Six ultrasonic rangers look out from this ring-shaped shell, which also holds up a robot's lid and its 0.5 kg payload. Heights are from the shell below, bearings about the body's axis. That shell offers a twelve-sided spigot, 99.0 mm to its flats and 2 mm high, with gaps 10.6 mm wide at six of its corners, and M3 threads in line with them, 95 mm out at 15, 75, 135 degrees and so on. Two prints may differ by 0.6 mm across that circle. The rangers weigh 40 g each and have a 26.2 mm thread, a 36 mm sealing ring and a 34 mm locknut. They stand at 30, 60, 120, 150, 240 and 300 degrees, 20.5 mm up, looking 14 degrees below level. A 2.4 GHz strip aerial hangs inside at 180 degrees from an M3 screw. The lid rests at 56.5 mm, with flats of 114.9 mm inside its rim, and its M3 screws enter radially at 52.5 mm, at 90 and 270 degrees. Yearly need: 5.

The rangers' seals need flat faces square to their axes, so I lean the whole wall: twelve facets that widen upward by 14 degrees. The flats start 102.4 mm from the axis and reach 114.6 mm at 49 mm height. A facet is about 58 mm wide at the rangers, ample for the 36 mm ring. Above that, the wall stands upright for 7.5 mm and slips into the lid with 0.3 mm of play.

The shell is ABS, printed solid and upright with 3 mm walls; only the 27 mm ranger holes need real support.

Six lugs for the lower screws sit in the corners, between the rangers. The spigot does the centring, so their holes can be loose. I draw them at 3.8 mm, which print to about 3.6 and absorb the 0.6 mm scatter. A 3 mm wall is too thin for the lid's inserts, so two pads behind it give 8 mm of depth, with sloped undersides that print cleanly.

The part in build123d (millimetres):

```python
"""Upper tier. z runs up the body's axis; the foot of this shell, the brief's zero height, lies at z = 102."""

from math import cos, radians, tan
from build123d import *

LEG_BEARINGS = [-90 + 60 * k for k in range(6)]  # the robot's six legs
WEDGE_BEARINGS = [b + 30 for b in LEG_BEARINGS]  # between the legs
FACETS = 12
CLEAR = {2.5: 2.7, 3: 3.4, 5: 5.5}  # clearance holes
INSERT_L = {2.5: 4, 3: 4, 5: 5.8}
INSERT_D = {2.5: 3.5, 3: 4, 5: 6.4}  # the holes that the heat-set inserts are sold for
WALL = 3
SHOULDER_Z = 102
UPPER_A, UPPER_LEAN = 102.4, 14
LID_Z = 151
LID_H = 10
LID_T = 2.5
RIM_A = UPPER_A + (LID_Z - SHOULDER_Z) * tan(radians(UPPER_LEAN))
LID_SCREW_Z, LID_SCREW_BEARINGS = 154.5, [-90, 90]
BOSS_D = 9
PAD_DEEP = 8
LEAD_IN = 0.6
LUG_W = 10
LUG_HOLE = 3.8  # prints to ISO 273 coarse, 3.6: the two tiers may differ by 0.6 across the screws' circle, and the spigot centres them
HATCH_SCREW_R, HATCH_BEARINGS = 95, [b + 15 for b in WEDGE_BEARINGS]
AERIAL_BEARING, AERIAL_AT = 180, (-15, -7.5)
RANGER_BEARINGS, RANGER_Z = [30, 60, 120, 150, 240, 300], 122.5
RANGER_HOLE = 27
UP, DOWN = (Align.CENTER, Align.CENTER, Align.MIN), (Align.CENTER, Align.CENTER, Align.MAX)


def frame(origin, x, z):
    return Plane(origin, x_dir=x, z_dir=z).location


def polar(r, bearing, z=0):
    return Rot(0, 0, bearing) * Pos(r, 0, z)


def facet(bearing, a, z, lean=0):
    """On a facet: z out of the wall, y up along it."""
    return polar(a, bearing, z) * Rot(0, lean, 0) * frame((0, 0, 0), (0, 1, 0), (1, 0, 0))


def upper_facet(bearing):
    return facet(bearing, UPPER_A + (RANGER_Z - SHOULDER_Z) * tan(radians(UPPER_LEAN)), RANGER_Z, UPPER_LEAN)


def twelve(a, z):
    with BuildSketch() as outline:
        RegularPolygon(a, FACETS, major_radius=False, rotation=180 / FACETS)
    return Pos(0, 0, z) * outline.face()


level, top = WALL / cos(radians(UPPER_LEAN)), LID_Z + LID_H - LID_T
with BuildPart() as tier:
    loft([twelve(UPPER_A, SHOULDER_Z), twelve(RIM_A, LID_Z)])
    extrude(twelve(RIM_A, LID_Z), top - LID_Z)
    chamfer(tier.faces().sort_by(Axis.Z)[-1].edges(), LEAD_IN)
    loft([twelve(UPPER_A - level, SHOULDER_Z), twelve(RIM_A - level, LID_Z)], mode=Mode.SUBTRACT)
    extrude(twelve(RIM_A - level, LID_Z), top - LID_Z, mode=Mode.SUBTRACT)
    with BuildSketch(Plane.XY.offset(SHOULDER_Z)):  # lugs for its screws
        with PolarLocations(HATCH_SCREW_R, 6, HATCH_BEARINGS[0]):
            Circle(LUG_W / 2)
            Rectangle(UPPER_A + WALL / 2 - HATCH_SCREW_R, LUG_W, align=(Align.MIN, Align.CENTER))
    extrude(amount=WALL)
    for b in LID_SCREW_BEARINGS:  # pads behind the lid's inserts
        with BuildSketch(Plane.XZ.rotated((0, 0, b))):
            Polygon((RIM_A - 1, top), (RIM_A - PAD_DEEP, top), (RIM_A - PAD_DEEP, LID_Z), (RIM_A - PAD_DEEP / 2, LID_Z - PAD_DEEP), (RIM_A - 1, LID_Z), align=None)
        extrude(amount=BOSS_D / 2 + 1, both=True)
        with Locations(facet(b, RIM_A, LID_SCREW_Z)):
            Cylinder(INSERT_D[3] / 2, INSERT_L[3] + 2.5, align=DOWN, mode=Mode.SUBTRACT)
    with Locations(*[upper_facet(b) for b in RANGER_BEARINGS]):
        Cylinder(RANGER_HOLE / 2, 2 * WALL + 1, mode=Mode.SUBTRACT)
    with Locations(upper_facet(AERIAL_BEARING) * Pos(*AERIAL_AT)):
        Cylinder(CLEAR[3] / 2, 2 * WALL + 1, mode=Mode.SUBTRACT)
    with Locations(*[polar(HATCH_SCREW_R, b, SHOULDER_Z) for b in HATCH_BEARINGS]):
        Cylinder(LUG_HOLE / 2, WALL, align=UP, mode=Mode.SUBTRACT)

result = tier.part
```
